Two soldered splices, the plus and minus of a tricopter's 12.6 V pack, carry up to 45 A and must never touch each other or the bare aluminium boom beside them. Each is 8 mm across and 20 long in thin heat-shrink sleeve; they lie along the boom's side wall, 5 mm above and below its mid-height, and this part keeps them in place. A 2.5 mm wide cable tie passes through the boom 9.5 above and below mid-height and goes round everything, and the frame's plates leave 25 mm of height and 12.5 mm of depth beside the boom; one holder is needed, and it is shaken whenever the rotors run.

Vibration can wear through a heat-shrink sleeve, so a solid wall has to stand behind it. Two round-bottomed troughs, 8.4 wide, put 1.6 mm of plastic between the splices and another 1.6 between them and the boom. The holder is printed in PETG on its flat boom side, so the troughs open upward and need no support.

It is 24 long, 2 mm past the splices at each end, and 21.6 high, which fits between the plates. The walls stop 9.4 from the boom while the splices reach 9.6, so the tie presses on the splices and not on the holder. In the middle of each outer wall a gap 3.5 wide lets the tie reach them, and it also stops the holder from creeping along the boom.

The model, in FreeCAD:

```python
"""Splice holder. Two troughs that keep plus and minus apart and off the boom, which lies under z = 0."""

import FreeCAD as App
import Part
from FreeCAD import Vector

SIDES = (-1, 1)
SPLICE = (8, 20)
SPLICE_RISE = 5
HOLDER_WALL = 1.6  # between the two splices, and between them and the boom
HOLDER_PLAY = 0.2
HOLDER_L = SPLICE[1] + 4
TIE = (2.5, 1)  # cable ties: wide, thick

trough = SPLICE[0] + 2 * HOLDER_PLAY
width = 2 * (SPLICE_RISE + HOLDER_WALL) + trough
height = HOLDER_WALL + SPLICE[0] - HOLDER_PLAY
holder = Part.makeBox(HOLDER_L, width, height, Vector(-HOLDER_L / 2, -width / 2, 0))

for s in SIDES:
    x = -HOLDER_L / 2
    y = s * SPLICE_RISE
    r = trough / 2
    z = HOLDER_WALL + r
    top = height + 1
    left, right = Vector(x, y - r, z), Vector(x, y + r, z)
    top_left, top_right = Vector(x, y - r, top), Vector(x, y + r, top)
    profile = Part.Wire([
        Part.LineSegment(top_left, left).toShape(),
        Part.Arc(left, Vector(x, y, HOLDER_WALL), right).toShape(),
        Part.LineSegment(right, top_right).toShape(),
        Part.LineSegment(top_right, top_left).toShape(),
    ])
    holder = holder.cut(Part.Face(profile).extrude(Vector(HOLDER_L, 0, 0)))

for s in SIDES:
    y = s * (SPLICE_RISE + SPLICE[0])
    tie_way = Part.makeBox(TIE[0] + 1, trough, 2 * SPLICE[0], Vector(-(TIE[0] + 1) / 2, y - trough / 2, 0))
    holder = holder.cut(tie_way)  # the tie's way

result = holder.removeSplitter()
Part.show(result)
```
